Two joints of a hand-guided manipulator are kept from drifting by a sprung pad, and each needs a housing for it. The housing screws into an M20 x 1.5 thread, in a 12 mm plate at one joint and in a thick hub at the other, and seats on a face 19 mm from the braked surface. At the hub that face lies in a spot face of 32 mm diameter, 3 mm deep. Inside go a pad of 14 mm diameter and 15 mm length, a spring of up to 14 mm diameter that is 20 mm long when fitted, and an M16 x 25 adjusting screw with an 8 mm locknut. The spring gives up to 1,600 N. Forty a year.

Everything lies on one axis, so this is a turned part. Hexagon bar of 27 mm across flats gives the spanner its grip without milling, and its 31.2 mm corners just enter the 32 mm spot face. Free-cutting steel suits the threads, and blackening protects it.

The nose is 14 mm long and stops 5 mm short of the braked surface. The pad stands out by those 5 mm and is guided over its other 10. An undercut of 17.6 mm lets the shoulder seat fully. With the bore, it leaves 85 mm², so the spring's 1,600 N causes 19 MPa there.

One 14.2 mm bore runs right through. It guides pad and spring, and is near enough to M16 tapping size for the rear 20 mm to be threaded directly. The hexagon is 32 mm long, which leaves 9 mm of the screw outside for the locknut.

The model, in OpenSCAD:

```openscad
// Brake body.

$fn = 96;

eps = 0.01;

BRAKE_AF = 27;
BRAKE_NOSE = 14;
BRAKE_L = 32;

nose_d = 20;
inside_d = 14.2;
groove_d = 17.6;
groove_width = 3;
chamfer = 0.5;

bore_d = 16;
bore_depth = 20;

height = BRAKE_NOSE + BRAKE_L;

module nose() {
    rotate_extrude()
        polygon([
            [0, 0],
            [nose_d / 2 - chamfer, 0],
            [nose_d / 2, chamfer],
            [nose_d / 2, BRAKE_NOSE - groove_width],
            [groove_d / 2, BRAKE_NOSE - groove_width],
            [groove_d / 2, BRAKE_NOSE + eps],
            [0, BRAKE_NOSE + eps]
        ]);
}

module hexagon() {
    translate([0, 0, BRAKE_NOSE])
        cylinder(r = BRAKE_AF / 2 / cos(30), h = BRAKE_L, $fn = 6);
}

module inside() {
    translate([0, 0, -eps])
        cylinder(d = inside_d, h = height + 2 * eps);
    translate([0, 0, -eps])
        cylinder(r1 = inside_d / 2 + chamfer + eps, r2 = inside_d / 2 - eps, h = chamfer + 2 * eps);
}

module bore() {
    translate([0, 0, height - bore_depth])
        cylinder(d = bore_d, h = bore_depth + eps);
}

difference() {
    union() {
        nose();
        hexagon();
    }
    inside();
    bore();
}
```
